Inside a laboratory instrument, one wall divides the moving head from the mains and electronics. Datum: middle of the width, front of the case, bench top.

- Stand on a base plate at z = 27.9, with M4 screws from below at x = ±60 and ±150, y = 400. Reach the rear panel's inner face at y = 453.5.
- Carry behind it a 0.76 kg power supply, 215 × 115 × 30 mm, and a 170 × 120 mm controller opposite a hatch at z = 40 to 168.
- Hold the feet of two 75 N gas springs at y = 360, z = 193, with mounting faces at x = ±166.
- The head sweeps to y = 342 within x = ±163; its cables reach y = 350.
- Take a drip apron with M4 screws at x = ±100, z = 222.
- Pass cables, one with a plug needing 28 mm; provide earth points.
- Keep fingers from mains parts: live terminals at z = 201 and z = 345 to 355, and the wires between them. The side walls stand at x = ±178.5; their sloping front edges are folded in to x = ±169.
- Don't resonate with a shaker at 20 Hz. 200 a year.

One folded sheet can be wall, bracket and guard at once. It is laser-cut from 1.52 mm DC01 and stands at y = 385, which leaves 67 mm behind it for supply, controller and wiring.

A wall fixed only at its foot would swing with the supply on it. Its top is therefore folded back to the rear panel and ends in a 17 mm lip with four screws, so it is held above and below. Its natural frequency still has to be tested.

Two wings, folded forward outside the head's sweep, carry the gas springs on M6 clinch nuts. Between z = 221 and 325 the wall widens to x = ±176, leaving about 2.5 mm to the side walls beside the mains wires. The live terminals lie above and below this band. Above it the gap is 14.5 mm, but seen from the front the side walls' folded edges cover all but 5 mm of it; below it the wings leave 11 mm, too little for a 12 mm test finger. Clinch nuts replace loose ones where only one side can be reached. The cable holes take grommets, the largest 35 mm across for the plug. The earth studs' seats stay unpainted.

CAD program (CadQuery, mm):

```python
"""Bulkhead."""

import cadquery as cq

SHEET = 1.52
BASE_T = 7.94
CLEAR = {2: 2.4, 3: 3.4, 4: 4.5, 5: 5.5, 6: 6.6}
CLINCH_HOLE = {3: 4.2, 4: 5.4, 6: 8.7}
SIDES = (-1, 1)
DEPTH = 455
FOOT_H = 20
BASE_TOP = FOOT_H + BASE_T
STAY_X = 166
STAY_FOOT = (360, 193)
APRON_SCREWS = ((-100, 222), (100, 222))
WALL_Y, WALL_X, WALL_TOP, WALL_WING, WALL_WING_Z = 385, 165, 367, 43, (36, 215)
SHIELD_X, SHIELD_Z = 176, (221, 325)  # here the bulkhead reaches almost to the side walls, and keeps fingers from the mains
WALL_SCREWS = [(x, WALL_Y + 15) for x in (-150, -60, 60, 150)]
WALL_LIP, WALL_TOP_SCREWS = 17, [(x, WALL_TOP - 10) for x in (-140, -50, 50, 140)]  # the bulkhead's top is screwed to the rear panel, so that the shaker cannot set it swinging
GROMMETS, GROMMET = [(-112, 78), (-112, 122), (112, 122)], (20, 15)  # hole and bore
PLUG_WAY, PLUG_GROMMET = (112, 78), (35, 28)  # this one passes the plug of the travelling cable
BOARD_Z = 104
BOARD_HOLES = [(x, b * 55) for x in (-80, 0, 80) for b in SIDES]
SUPPLY_AT = (-35, 305)
SUPPLY_HOLES = [(a * 75, b * 25) for a in SIDES for b in SIDES]
STRAP_WAY = (138, 352)
STRAP_GROMMET = (6, 2.5)
EARTH_AT = (125, 300)
BOND_AT = (125, 322)


def block(x0, x1, y0, y1, z0, z1):
    """A box between two x, two y and two z."""
    return cq.Workplane("XY", origin=(x0, y0, z0)).box(x1 - x0, y1 - y0, z1 - z0, centered=False)


def about(centre, offsets):
    return [(centre[0] + a, centre[1] + b) for a, b in offsets]


# the folded sheet: a rounded tube, opened between the foot and the lip
half = WALL_X - 1
rear = DEPTH - SHEET
part = (
    block(-half, half, WALL_Y, rear, BASE_TOP, WALL_TOP)
    .edges("|X and (<Y or >Z)")
    .fillet(2 * SHEET)
    .faces("<X or >X")
    .shell(-SHEET)
    .cut(block(-half - 1, half + 1, WALL_Y + 26, rear + 1, BASE_TOP - 1, WALL_TOP - WALL_LIP))
)

shield = block(-SHIELD_X, SHIELD_X, WALL_Y, WALL_Y + SHEET, *SHIELD_Z).edges("|Y").fillet(2)
part = part.union(shield)

# wings that carry the gas springs
x, y = STAY_X + SHEET, WALL_Y + SHEET
z0, z1 = WALL_WING_Z
notch = block(x - 4 * SHEET, x + SHEET, WALL_Y, y, z0, z1)
part = part.cut(notch).cut(notch.mirror("YZ"))
for z in (z0 - SHEET, z1):
    relief = (
        block(x - 3.5 * SHEET, x + 2 * SHEET, WALL_Y, y, z, z + SHEET)
        .edges("|Y")
        .fillet(0.499 * SHEET)
    )
    part = part.cut(relief).cut(relief.mirror("YZ"))

wing = (
    cq.Workplane("XY", origin=(0, 0, z0))
    .moveTo(x - 4 * SHEET, y)
    .lineTo(x - 2 * SHEET, y)
    .tangentArcPoint((2 * SHEET, -2 * SHEET))
    .lineTo(x, y - WALL_WING)
    .lineTo(x - SHEET, y - WALL_WING)
    .lineTo(x - SHEET, y - 2 * SHEET)
    .tangentArcPoint((-SHEET, SHEET))
    .lineTo(x - 4 * SHEET, y - SHEET)
    .close()
    .extrude(z1 - z0)
)
stay_hole = (
    cq.Workplane("YZ", origin=(STAY_X, 0, 0))
    .center(*STAY_FOOT)
    .circle(CLINCH_HOLE[6] / 2)
    .extrude(SHEET)
)
wing = wing.cut(stay_hole)
part = part.union(wing).union(wing.mirror("YZ"))

for d, points in (
    (GROMMET[0], GROMMETS),
    (PLUG_GROMMET[0], [PLUG_WAY]),
    (CLINCH_HOLE[3], about((0, BOARD_Z), BOARD_HOLES)),
    (CLINCH_HOLE[4], APRON_SCREWS),
    (CLEAR[4], about(SUPPLY_AT, SUPPLY_HOLES)),
    (4, [EARTH_AT, BOND_AT]),
    (STRAP_GROMMET[0], [STRAP_WAY]),
):
    part = part.cut(
        cq.Workplane("XZ", origin=(0, WALL_Y, 0)).pushPoints(points).circle(d / 2).extrude(-SHEET)
    )

part = part.cut(
    cq.Workplane("XY", origin=(0, 0, BASE_TOP))
    .pushPoints(WALL_SCREWS)
    .circle(CLINCH_HOLE[4] / 2)
    .extrude(SHEET)
)
part = part.cut(
    cq.Workplane("XZ", origin=(0, rear, 0))
    .pushPoints(WALL_TOP_SCREWS)
    .circle(CLINCH_HOLE[4] / 2)
    .extrude(SHEET)
)

result = part
```
